This part holds a contactor's magnet core, coil and armature stop on a flat bar 30 mm wide, and 12,000 are needed a year for dry cabinets. Datum is the bar's top centreline at the magnet's middle: the bar has two M5 threads 10 mm behind and 7 mm to each side, and one M6 thread 2 mm ahead for the rear core retainer; the front retainer's M6 bolt stands 105 mm ahead, beyond the bar. The retainers are 29.5 mm wide, the coil rests 30 mm up on two M4 screws 86.5 mm ahead and 33 mm to each side, a 30 mm long stop hangs on an M6 cross bolt 27.6 mm ahead and 110.7 mm up, the armature swings in a 25 mm width, and contacts and springs lift the closed magnet with up to 110 N, centred 53.5 mm ahead.

Most of the magnet hangs forward of a narrow bar, so the part must resist bending at the bar's edge. A channel does this in one piece of 3 mm DC01: the floor carries the core and the two walls stiffen it. Its 30 mm inside width takes the retainers and the stop, and leaves the armature 2.5 mm on each side.

Each wall rises into an upright for the stop's cross bolt. Further forward, each wall turns outward into a shelf for the coil, 30 mm above the bar.

The front retainer bolt and the coil screws have no bar beneath them, so their threads are cut in collars drawn from the sheet. The M6 thread is then 5.4 mm long and the M4 threads 4.2 mm. Plain holes serve the bolts that reach the bar.

All bends have a 2 mm inside radius. A progressive die makes the outline, collars and folds, and zinc protects the steel.

The part in CadQuery (millimetres):

```python
"""Magnet channel."""

from math import cos, radians, sin, sqrt
import cadquery as cq

BAR_T = 10
PIVOT_Y, PIVOT_Z = 20, 63.5
STROKE = 8.5  # degrees from open to closed
BRACKET_BEND = 2
CHANNEL_W, CHANNEL_T = 36, 3
LEG, LEGS_Y, POLE_Z = 21, (-86, -42), 65  # the legs' width and front faces
RETAINER_REACH = 19
RETAINERS_Y = (LEGS_Y[0] - RETAINER_REACH, LEGS_Y[1] + LEG + RETAINER_REACH)
CHANNEL_SCREW_X, CHANNEL_SCREW_Y = 7, 10
ARMATURE_H = 40.5
STOP = 15
STOP_X, STOP_Z = -55.5, POLE_Z - PIVOT_Z + ARMATURE_H + STOP / 2  # from the pivot, on the closed armature; STOP_AT swings it open
STOP_AT = (
    PIVOT_Y + STOP_X * cos(radians(STROKE)) + STOP_Z * sin(radians(STROKE)),
    PIVOT_Z - STOP_X * sin(radians(STROKE)) + STOP_Z * cos(radians(STROKE)),
)
COIL_Y = LEGS_Y[0] + LEG / 2
COIL_Z = 40
COIL_SCREW_X = 33
COIL_SCREW_Y = -11
SIDES = (-1, 1)


def outline(corners):
    """A block across the channel through corners (y, z), rounded where one has a radius (y, z, r)."""
    block = cq.Workplane("YZ").polyline([corner[:2] for corner in corners]).close().extrude(CHANNEL_W, both=True)
    for y, z, radius in (corner for corner in corners if len(corner) == 3):
        block = block.edges(cq.selectors.NearestToPointSelector((0, y, z))).fillet(radius)
    return block


def wall(z):
    """Where a height lies on the channel's wall, from the channel's underside."""
    return z - BAR_T


def with_collar(body, x, y, z, thread, height):
    """The body with a tapped collar drawn down from the sheet whose underside is at z."""
    collar = cq.Workplane("XY", origin=(x, y, z)).circle((thread + CHANNEL_T) / 2).extrude(-height)
    bore = cq.Workplane("XY", origin=(x, y, z - height)).circle(thread / 2).extrude(height + CHANNEL_T)
    return body.union(collar).cut(bore)


front, rear = -115, CHANNEL_SCREW_Y + 7
length, height = rear - front, 130
outer_bend = BRACKET_BEND + CHANNEL_T
shelf_top = wall(COIL_Z)
shelf_bend = shelf_top - outer_bend
shelf_front, shelf_rear = -95, -62

# U section
inside = (
    cq.Workplane("XY", origin=(0, front, CHANNEL_T))
    .box(CHANNEL_W - 2 * CHANNEL_T, length, height - CHANNEL_T, centered=(True, False, False))
    .edges("|Y and <Z").fillet(BRACKET_BEND)
)
channel = (
    cq.Workplane("XY", origin=(0, front, 0))
    .box(CHANNEL_W, length, height, centered=(True, False, False))
    .edges("|Y and <Z").fillet(outer_bend)
    .cut(inside)
)

# Walls' outline
edge = [
    (front, 0), (front, wall(16)), (-108, wall(22.5), 2), (shelf_front, wall(22.5), 5),
    (shelf_front, shelf_bend), (shelf_rear, shelf_bend), (shelf_rear, wall(32), 2), (-37, wall(32), 3),
    (STOP_AT[0] - 8, wall(129.5), 7.5), (STOP_AT[0] + 8, wall(129.5), 7.5), (-14, wall(45), 10),
    (rear, wall(16)), (rear, 0),
]
channel = channel.intersect(outline(edge))

# Coil shelves, bent outwards from the walls
inner_x = CHANNEL_W / 2 - CHANNEL_T
bend_x = inner_x + outer_bend
shelf = (
    cq.Workplane("XZ", origin=(0, shelf_rear, 0))
    .moveTo(inner_x, shelf_bend)
    .threePointArc((bend_x - outer_bend / sqrt(2), shelf_bend + outer_bend / sqrt(2)), (bend_x, shelf_top))
    .lineTo(inner_x + 25, shelf_top)
    .lineTo(inner_x + 25, shelf_top - CHANNEL_T)
    .lineTo(bend_x, shelf_top - CHANNEL_T)
    .threePointArc(
        (bend_x - BRACKET_BEND / sqrt(2), shelf_bend + BRACKET_BEND / sqrt(2)),
        (CHANNEL_W / 2, shelf_bend),
    )
    .close()
    .extrude(shelf_rear - shelf_front)
    .edges("|Z and >X").fillet(2)
)
channel = channel.union(shelf).union(shelf.mirror("YZ"))

# Holes
retainer_hole = cq.Workplane("XY").center(0, RETAINERS_Y[1]).circle(6.6 / 2).extrude(CHANNEL_T)
channel_screws = (
    cq.Workplane("XY")
    .pushPoints([(s * CHANNEL_SCREW_X, CHANNEL_SCREW_Y) for s in SIDES])
    .circle(5.5 / 2)
    .extrude(CHANNEL_T)
)
stop_holes = (
    cq.Workplane("YZ")
    .center(STOP_AT[0], wall(STOP_AT[1]))
    .circle(6.4 / 2)
    .extrude(CHANNEL_W, both=True)
)
channel = channel.cut(retainer_hole).cut(channel_screws).cut(stop_holes)

# Tapped collars
channel = with_collar(channel, 0, RETAINERS_Y[0], 0, 6, 2.4)
for s in SIDES:
    channel = with_collar(channel, s * COIL_SCREW_X, COIL_Y + COIL_SCREW_Y, shelf_top - CHANNEL_T, 4, 1.2)

result = channel
```
